The rover's lidar has to see over the highest point of the body, which is 54 mm above the roof at the spot where the lidar stands. This part carries it there, level, on a roof that falls 13 degrees to the rear. Datum: the lidar's vertical axis, where it meets the roof.

The lidar weighs 42 g. Its base is 38.6 mm square and has three M2.5 threads, 6 mm deep, on a 28 mm circle, one of them straight to the rear. The middle of its beam is 27.8 mm above its underside, and the beam's window is 6.5 mm high. Its lead leaves downward on the axis and ends in a USB plug of 16 x 8 mm, which must pass through.

The roof is 3 mm thick with a 20 mm hole on the axis. Around it, at ±17 mm across and ±17 mm along the slope, are two locating holes of 4.4 mm on one diagonal, at the rover's left rear and right front, and two fixing holes of 3.4 mm on the other. Indoor use; two a year.

The lower edge of the beam's window is 24.5 mm above the lidar's underside, so the seat must be more than 29.5 mm above the roof. I make it 33.3 mm on the axis, which leaves nearly 4 mm.

It is a hollow box, 46 mm square, with a 3 mm top, 2 mm walls and a foot cut to the roof's slope. It is printed in PETG upside down: the lidar's seat lies on the bed and comes out flat, and the hollow needs no support.

Each corner is a solid post. Two have 4 mm pegs for the roof's locating holes, and two have brass inserts for M3 screws from below. The posts leave a cross-shaped hollow, which keeps the three lidar screws and a driver clear of them.

The USB plug is 17.9 mm across its corners, so the hole in the top is 20 mm, like the roof's.

The model, in CadQuery:

```python
"""Lidar pedestal. z = 0 at its top; its foot follows the fall of the roof."""

from math import cos, radians, sin, tan
import cadquery as cq

SKIN_T = 3
LEAD_IN = 0.3
FACE_Y, FACE_Z, FACE_LEAN = -12, 198, 28  # middle of the display
FACE_TOP = 65
PEG_D = 4
ROOF_FALL = 13
PEDESTAL_Y, PEDESTAL_W, PEDESTAL_TOP = 186, 46, 250  # at the rear of the roof
PEDESTAL_POST, LEAD_HOLE_D = 17, 20  # the hole passes a USB type A plug
LIDAR_PCD = 28
CLEARANCE = {2: 2.4, 2.2: 2.5, 2.5: 2.8, 3: 3.4, 4: 4.5}
INSERT_L = {2: 3, 2.5: 4, 3: 6}

# the roof's front edge is the top of the face; the roof falls toward the rear
ROOF_Y = FACE_Y + FACE_TOP * sin(radians(FACE_LEAN))
ROOF_Z = FACE_Z + FACE_TOP * cos(radians(FACE_LEAN))
FOOT_Z = ROOF_Z - (PEDESTAL_Y - ROOF_Y) * tan(radians(ROOF_FALL)) - PEDESTAL_TOP

# underside of the foot: y up the roof, z out of the pedestal
FOOT = cq.Plane(
    origin=(0, 0, FOOT_Z),
    xDir=(1, 0, 0),
    normal=(0, -sin(radians(ROOF_FALL)), -cos(radians(ROOF_FALL))),
)
PEDESTAL_INSERTS = [(PEDESTAL_POST, PEDESTAL_POST), (-PEDESTAL_POST, -PEDESTAL_POST)]
PEDESTAL_PEGS = [(PEDESTAL_POST, -PEDESTAL_POST), (-PEDESTAL_POST, PEDESTAL_POST)]

pedestal = (
    cq.Workplane("XY")
    .rect(PEDESTAL_W, PEDESTAL_W)
    .extrude(-PEDESTAL_W)
    .edges("|Z")
    .fillet(2)
    .faces(">Z")
    .edges()
    .chamfer(0.5)
)

# hollow, with a post in each corner
posts = (
    cq.Workplane("XY")
    .workplane(offset=-SKIN_T)
    .rarray(PEDESTAL_W, PEDESTAL_W, 2, 2)
    .rect(21, 24)
    .extrude(-PEDESTAL_W)
    .edges("|Z")
    .fillet(3)
)
hollow = (
    cq.Workplane("XY")
    .workplane(offset=-SKIN_T)
    .rect(PEDESTAL_W - 4, PEDESTAL_W - 4)
    .extrude(-PEDESTAL_W)
    .cut(posts)
)
below_roof = cq.Workplane(FOOT).rect(2 * PEDESTAL_W, 2 * PEDESTAL_W).extrude(PEDESTAL_W)
pedestal = pedestal.cut(hollow).cut(below_roof)

# locating pegs with a lead-in
pegs = (
    cq.Workplane(FOOT)
    .pushPoints(PEDESTAL_PEGS)
    .circle(PEG_D / 2)
    .extrude(SKIN_T - 0.5)
    .faces(cq.selectors.DirectionMinMaxSelector(FOOT.zDir, True))
    .edges()
    .chamfer(0.5)
)
pedestal = pedestal.union(pegs)

# insert holes with a lead-in, up into the posts
pedestal = (
    pedestal.copyWorkplane(cq.Workplane(FOOT))
    .pushPoints(PEDESTAL_INSERTS)
    .cskHole(3 + 1, 3 + 1 + 2 * LEAD_IN, 90, depth=INSERT_L[3] + 1.5)
)

# lidar screws and lead
pedestal = (
    pedestal.copyWorkplane(cq.Workplane("XY"))
    .polarArray(LIDAR_PCD / 2, 90, 360, 3)
    .hole(CLEARANCE[2.5], SKIN_T)
    .copyWorkplane(cq.Workplane("XY"))
    .pushPoints([(0, 0)])
    .hole(LEAD_HOLE_D, SKIN_T)
)

result = pedestal
```
